A robot's tool spindle turns in two small ball bearings, mounted back to back. This spacer sits between their inner rings and decides how hard the bearings are loaded against each other.

- Shaft: 10 mm.
- Bearings: 10 × 22 × 6; the inner rings are about 13.8 mm across at their faces, and the seals begin just outside that.
- The outer rings are held apart by a sleeve 6 mm long with a 19.5 mm bore.
- A nut on the shaft draws the inner rings together until they bear on this part.
- Wanted preload: about 40 N, without play in any direction.
- The bearings' own clearance varies from pair to pair.
- 12 a year, one for each spindle.

Back-to-back bearings are loaded when their inner rings are drawn closer together than the outer ones. The spacer must therefore be shorter than the 6 mm outer sleeve, by about 0.08 mm: 5.92 mm. Since clearance differs from pair to pair, that length is only typical, and each spacer is ground to suit its own bearings. A pair with little clearance needs a longer one, and grinding only shortens, so I turn the blanks 6.1 mm long. The bearings are first clamped in their housing without the spacer, and their inner rings are squeezed together with 40 N; the gap then left between these rings is the length to grind to. At a dozen a year this is less trouble than buying matched pairs.

I turn it from C45 tube, which grinds well and does not yield under the nut. The outside is 13 mm, so it bears on the inner rings alone and stays clear of the seals. The bore is 10.1 mm: it slides over the shaft and leaves the centring to the bearings. What matters is that the two end faces are flat and parallel, because a wedge would tilt the rings.

The part in CadQuery (millimetres):

```python
"""Spindle inner spacer. Ground for a preload of 40 N."""

import cadquery as cq

SPINDLE_PRELOAD = 0.08
SPINDLE_BEARING = (10, 22, 6)
SPINDLE_GAP = 6
SPINDLE_SHOULDER = 13
SPINDLE_SPACER_BORE = SPINDLE_BEARING[0] + 0.1
bore = SPINDLE_SPACER_BORE
outside = SPINDLE_SHOULDER
length = SPINDLE_GAP - SPINDLE_PRELOAD

result = (
    cq.Workplane("XY")
    .circle(outside / 2)
    .circle(bore / 2)
    .extrude(length)
)
```
